The upright steering pin of a small warehouse vehicle turns in two 6205 bearings, and this part holds their inner rings apart. The pin is 25 mm in diameter there. The facing sides of the bearings are 51 mm apart, set by shoulders in a housing whose bore between them is 46 mm. A nut on top of the pin clamps both inner rings and this part against a shoulder below; allow 20 kN. The inner rings' faces are 33 mm across, and nothing may touch the outer rings, which stand still. It turns with the pin, in grease and out of the dirt. We need 300 a year.

The length does the work here. At 51 mm it matches the housing's shoulders, so tightening the nut clamps the inner rings without loading the balls sideways. A 6205 has only about 0.1 mm of end play, and a ring shorter than that allows would let the nut press on the balls. So the length must come out at 51.00 to 51.05 mm after plating, with the ends square and parallel within 0.02 mm.

Precision tube in S235 has the right section as it comes. A saw cut alone strays by 0.1 to 0.2 mm, so the ring is sawn a little long, then faced to length at both ends in a lathe, which also takes off the burrs; turning it all from bar would only make chips. A 26 mm bore slips over the 25 mm pin with 0.5 mm all round. The outside is 32 mm, inside the 33 mm face of the inner ring and well clear of the housing.

The 3 mm wall has a section of 273 mm², so 20 kN presses it with 73 MPa, a third of the yield strength. Zinc plating keeps rust out of the grease.

CAD program (build123d, mm):

```python
"""Kingpin spacer."""

from functools import cache
from build123d import *

KING_BEARING_Z = (259, 325)


def figure(corners):
    """A sketch bounded by corners (u, v) or (u, v, radius)."""
    with BuildSketch(mode=Mode.PRIVATE) as sketch:
        with BuildLine():
            Polyline([c[:2] for c in corners], close=True)
        make_face()
        for u, v, radius in (c for c in corners if len(c) == 3):
            fillet(sketch.vertices().sort_by_distance((u, v, 0))[0], radius)
    return sketch.sketch


def oblong(us, vs, radius=None):
    corners = [(us[0], vs[0]), (us[1], vs[0]), (us[1], vs[1]), (us[0], vs[1])]
    return [(*c, radius) for c in corners] if radius else corners


def turned(profile, mode=Mode.ADD):
    """Revolves a profile (radius, z) about Z."""
    revolve(Plane.XZ * figure(profile), Axis.Z, mode=mode)


def stepped(steps, bore=0, start=0, edge=0.5, lead_in=False):
    """The profile of a shaft whose steps are (diameter, up to z), with both ends chamfered."""
    profile, z = [], start
    for diameter, end in steps:
        profile, z = profile + [(diameter / 2, z), (diameter / 2, end)], end
    (first, _), (last, _) = profile[0], profile[-1]
    inside = [(bore / 2 + edge, z), (bore / 2, z - edge), (bore / 2, start + edge), (bore / 2 + edge, start)] if lead_in else [(bore / 2, z), (bore / 2, start)]
    return [(first - edge, start), (first, start + edge), *profile[1:-1], (last, z - edge), (last - edge, z), *inside]


@cache
def ring(bore, outside, height, edge=0):
    with BuildPart() as part:
        turned(stepped([(outside, height)], bore, 0, edge, True) if edge else oblong((bore / 2, outside / 2), (0, height)))
    return part.part


result = ring(26, 32, KING_BEARING_Z[1] - KING_BEARING_Z[0] - 15)
```
